- Fixed right wing of a small toy bird, in a different colour from its body.
- Datum: a point on the bird's middle plane; x up the body line, y toward the back, z out to the right.
- The ABS body's half width is 8.5 mm at x = -9, 13 mm at x = 9 and 12.6 mm at x = 20. Its back lies at about y = 21 and its tail end at x = -19.
- Two bores of 2.54 mm run along z at (14, 11) and (2, 12), with floors at z = 8.7.
- It should read as a folded wing with feathers, lie close to the body and show no gap from the side.
- No motion. It must stay on when a child picks at it.
- Quantity: 60,000 a year.

A folded wing is a shallow bulge, so this is a domed ABS shell with a wall of 1.4 mm, open toward the body. A solid wing would be about 5 mm thick and would sink on the face that shows. The hollow runs on into the tip, where the wall thins to about 1.2 mm. Left solid behind x = -8, the tip would be about 2.5 mm thick, 1.8 times the wall, and would sink too.

It runs from about x = -15 to 24 and narrows to a tip toward the tail. The body also narrows that way, so a longer tip would run past its end and have no skin to land on. Every edge should lie at least 1 mm inside the body's outline: further out the skin is so steep that the rim ends in a thin, weak edge. The back edge lies about 1.5 mm or more inside it. At the belly corner of the tip, though, only about half a millimetre is left, and before the mould is made that corner must move in by as much again.

A flat rim would not meet a round body. Even if it leaned with the body, it would stand about 2 mm off along both long edges and over 3 mm at the tip, and a fingernail would get under it. Only the two pegs would then resist, in bending: at 65 MPa for ABS they take 2 x 1.36 x 65 = 176 N mm, which is 18 N at a belly edge 10 mm away. A toy's pull test takes 90 N. So the wall runs on down to the body's skin, and the body's own shape is cut out of it. The rim is drawn without a gap, and the moulded parts must meet within 0.1 mm.

The rim is cemented too. The skin slopes about 50 degrees under the back edge, so if only the pegs were glued, a pull at the belly edge would push the wing sideways and still bend them. The rim is about 90 mm round and 1.4 mm thick. If only a quarter of it holds, 90 N puts 90 / (22.5 x 1.4) = 2.9 MPa on the cement, and a cemented ABS joint takes about 5 MPa.

Two pegs of 2.4 mm grow from inside the shell and end 0.3 mm above the bores' floors, so that the rim lands first and surplus cement has room. Two of them stop the wing from turning, and they give the glue a hold that the thin rim alone would not. Both run along z, so the wing goes straight in. They are up to 8 mm long and would drag in the mould without draft, so they taper by 0.55 degrees a side and are 2.4 mm across where they enter the body.

Four feather lines, 0.6 mm wide, are only 0.3 mm deep and leave about 1 mm of wall beneath. The pegs make the mould open along z, so the lines are cut along z too. At 10 degrees off it they would catch by up to 0.1 mm.

CAD program (build123d, mm):

```python
"""Small right wing."""

import math
from bisect import bisect
from functools import cache
from itertools import accumulate
from build123d import *

DRAFT, LEAST_DRAFT = 0.7, 0.55
FULLNESS = 2.4
# The body on which the wing lies: x, y from, y to, half width
BUDGIE_ROWS = [(-19, 14, 22.5, 4.8), (-9, 6, 21.5, 8.5), (-1, -2, 21, 11.6), (9, -6.5, 21, 13), (20, -6, 21, 12.6), (29, -2.5, 21.7, 11.2), (46, 0, 22.5, 10.6)]
BUDGIE_ENDS = dict(start=(4, "dome"), end=(11, "dome"))
# The wing's dome: x, y from, y to, height over its foot, which lies at this z inside the body
BUDGIE_WING_ROWS = [(-15, 13.4, 20.6, 7), (-6, 8.8, 19.4, 10.6), (1, 3.5, 18.7, 14), (11, 1.5, 18.5, 16), (27, 3, 18.5, 16)]
BUDGIE_WING_FOOT = 2
BUDGIE_WING_PEGS, WING_PEG_D, WING_PEG_Z = [(14, 11), (2, 12)], 2.4, 8.7
WING_PEG_MOUTH, WING_PEG_ROOM = 12, 0.3  # where the pegs enter the body, and what they leave free over the bores' floors


def tan(degrees):
    return math.tan(math.radians(degrees))


def boss(at, root, tip, d, draft=DRAFT):
    """A round post or core pin along z, d across at its tip and wider at its root."""
    plane, length = Plane((*at, root), x_dir=(0.6, 0.8, 0), z_dir=(0, 0, tip - root)), abs(tip - root)
    return Solid.make_cone(d / 2 + length * tan(draft), d / 2, length, plane) if draft else Solid.make_cylinder(d / 2, length, plane)


def peg(at, root, tip, d, size=0.3, draft=0):
    """A peg along z, d across at its root, with a chamfered tip."""
    shape = boss(at, root, tip, d - 2 * abs(tip - root) * tan(draft), draft)
    return shape.chamfer(size, None, [shape.edges().sort_by(Axis.Z)[-1 if tip > root else 0]])


def stroke(a, b, width):
    """A line from a to b with round ends, as a face."""
    a, b = Vector(a), Vector(b)
    along = (b - a).normalized() * (width / 2)
    across = Vector(-along.Y, along.X)
    return Face(Wire([Edge.make_line(a - across, b - across), Edge.make_three_point_arc(b - across, b + along, b + across),
                      Edge.make_line(b + across, a + across), Edge.make_three_point_arc(a + across, a - along, a - across)]))


def section(x, y0, y1, z0, z1, n, mid, slope, side):
    """The outline across X at x: y0 to y1 wide at height mid, z0 to z1 high. n: 2 an ellipse, 3 full, 6 nearly square; (above, below) if they differ. Both halves lean in from mid by slope, the draft."""
    y, half, edges = (y0 + y1) / 2, (y1 - y0) / 2, []
    for high, power in zip((z1 - mid, z0 - mid), n if isinstance(n, tuple) else (n, n)):
        if abs(high) < 1e-6:
            edges.append(Edge.make_line((x, y1, mid), (x, y0, mid)))
            continue
        lean = min(slope * abs(high), 0.6 * half)
        turns = [k * math.pi / 400 for k in range(401)]
        rise = [abs(math.sin(t)) ** (2 / power) if 0 < k < 400 else 0 for k, t in enumerate(turns)]
        fine = [Vector(x, y + (half - lean * r) * math.copysign(abs(math.cos(t)) ** (2 / power), math.cos(t)), mid + high * r) for t, r in zip(turns, rise)]
        run = [0, *accumulate((b - a).length for a, b in zip(fine, fine[1:]))]
        spots = [(bisect(run, s := run[-1] * k / 12) - 1, s) for k in range(1, 12)]
        points = [fine[0], *(fine[i] + (fine[i + 1] - fine[i]) * ((s - run[i]) / (run[i + 1] - run[i])) for i, s in spots), fine[-1]]
        ways = [Vector(0, -lean, way * high).normalized() * (run[-1] / 12) for way in (1, -1)]
        edges.append(Edge.make_spline(points, ways, parameters=list(range(13)), scale=False))
    return Wire([edges[side < 0], Edge.make_line((x, y0, mid), (x, y1, mid))] if side else edges)


def rounded(s, depth, how):
    """Rows that close the end s over depth: a "dome", a barrel about "y" or "z" (which narrows at its tip, for draft), or "flat" with an edge of that radius."""
    x, y0, y1, z0, z1, n, mid = s
    y, out = (y0 + y1) / 2, []
    for f in (0.12, 0.2, 0.3, 0.4, 0.5, 0.6, 0.7, 0.8, 0.87, 0.93, 0.97, 0.99, 1):
        fy, fz = {"dome": (f, f), "y": (1, f), "z": (f, 1 - (1 - f) ** 4 * 1.3), "flat": (1, 1)}[how]
        edge = abs(depth) * (1 - f) * (how == "flat")
        out.append((x + depth * (1 - math.sqrt(1 - f * f)), y + (y0 - y) * fy + edge, y + (y1 - y) * fy - edge, mid + (z0 - mid) * fz + edge, mid + (z1 - mid) * fz - edge, n, mid))
    return out


def even(rows):
    """Rows at even steps, on curves that pass through the given ones and never overshoot them: a loft through uneven sections bulges."""
    flat = [(*r[:5], *(r[5] if isinstance(r[5], tuple) else (r[5], r[5])), r[6]) for r in rows]
    steps = [math.hypot(b[0] - a[0], max(abs(v - u) for u, v in zip(a[1:5], b[1:5]))) for a, b in zip(flat, flat[1:])]
    rates = [[(v - u) / h for u, v in zip(a, b)] for a, b, h in zip(flat, flat[1:], steps)]
    slopes = [rates[0], *([2 * p * q / (p + q) if p * q > 0 else 0 for p, q in zip(a, b)] for a, b in zip(rates, rates[1:])), rates[-1]]
    out, count = [], min(max(round(sum(steps) / 4), 20), 34)
    for i in range(count):
        s, k = i * sum(steps) / (count - 1), 0
        while k < len(steps) - 1 and s > steps[k]:
            s, k = s - steps[k], k + 1
        t, h = s / steps[k], steps[k]
        r = [(1 + 2 * t) * (1 - t) ** 2 * a + t * (1 - t) ** 2 * h * p + t * t * (3 - 2 * t) * b + t * t * (t - 1) * h * q for a, b, p, q in zip(flat[k], flat[k + 1], slopes[k], slopes[k + 1])]
        out.append((*r[:5], (r[5], r[6]), r[7]))
    return out


def laid(rows, wall, start, end, past):
    rows = [(*r[:5], r[5] if len(r) > 5 else 2.5, r[6] if len(r) > 6 else (r[3] + r[4]) / 2) for r in rows]
    if wall:
        slope = lambda k, i: (rows[min(k + 1, len(rows) - 1)][i] - rows[max(k - 1, 0)][i]) / (rows[min(k + 1, len(rows) - 1)][0] - rows[max(k - 1, 0)][0])
        rows = [(r[0], *(r[i] + wall * math.hypot(1, slope(k, i)) * (1 if i % 2 else -1) for i in range(1, 5)), *r[5:]) for k, r in enumerate(rows)]
    for way, how in ((1, start), (-1, end)):
        first, rest = (rows[0], rows[1:]) if way > 0 else (rows[-1], rows[-2::-1])
        first = (first[0] + way * (wall if how else -past * bool(wall)), *first[1:])
        rows = ((rounded(first, way * max(how[0] - wall, 1), how[1]) if how else [first]) + rest)[::way]
    return even(rows)


def body(rows, wall=0.0, start=None, end=None, side=0, past=1.0, draft=1.5, at=Plane.XY):
    """A smooth solid along X through rows (x, y0, y1, z0, z1, n, mid); n and mid may be left off; mid = z0 (a flat bottom) is for solid bodies with square or dome ends only.
    start, end: (depth, "dome", "y", "z" or "flat") closes that end inside the first or last x, round or with an edge radius, and the next row lies further in than depth; None cuts it square and leaves it open.
    With wall: the room inside, which runs past an open end. side: 1 or -1 gives only what lies above or below mid; a room then reaches 1 past it, so that a half shell is the one less the other. at: where X, Y and Z lie."""
    rows = [(*r[:6], r[6] - side * bool(wall)) for r in laid(rows, wall, start, end, past)]
    near = [(rows[max(k - 1, 0)], rows[min(k + 1, len(rows) - 1)]) for k in range(len(rows))]
    steep = [min(math.hypot(1, max(abs(b[1] - a[1]), abs(b[2] - a[2])) / (b[0] - a[0])), 4) for a, b in near]
    return Solid.make_loft([at * section(*r, math.tan(math.radians(draft)) * s, side) for r, s in zip(rows, steep)])


def full_rows(rows, n=FULLNESS):
    return [(x, y0, y1, -half, half, n, 0) for x, y0, y1, half in rows]


def feather_lines(lines, width=0.7):
    """Upright blades on the given runs of points."""
    with BuildPart() as blades:
        with BuildSketch():
            for run in lines:
                for a, b in zip(run, run[1:]):
                    add(stroke(a, b, width))
        extrude(amount=15)
    return blades.part


@cache
def budgie_body(wall=0.0):
    return body(full_rows(BUDGIE_ROWS), wall, side=1, **BUDGIE_ENDS)


@cache
def small_wing_dome(wall=0.0):
    return Pos(0, 0, BUDGIE_WING_FOOT) * body(full_rows(BUDGIE_WING_ROWS, 3), wall, start=(3, "dome"), end=(12, "dome"), side=1)


@cache
def make_small_right_wing():
    peg_root = WING_PEG_D + 2 * (20 - WING_PEG_MOUTH) * tan(LEAST_DRAFT)
    with BuildPart() as wing:
        add(small_wing_dome())
        add((Pos(0, 0, 5) * feather_lines([[(7 - k, 6.5 + 3.1 * k), (-5 - 2 * k, 11 + 2.3 * k)] for k in range(4)], 0.6)).cut(small_wing_dome(0.3)), mode=Mode.SUBTRACT)
        add(small_wing_dome(1.4), mode=Mode.SUBTRACT)
        add(budgie_body(), mode=Mode.SUBTRACT)  # the rim lies on the body's skin and is cemented to it
        for at in BUDGIE_WING_PEGS:
            add(peg(at, 20, WING_PEG_Z + WING_PEG_ROOM, peg_root, draft=LEAST_DRAFT) & small_wing_dome(0.7))
    return wing.part


result = make_small_right_wing()
```
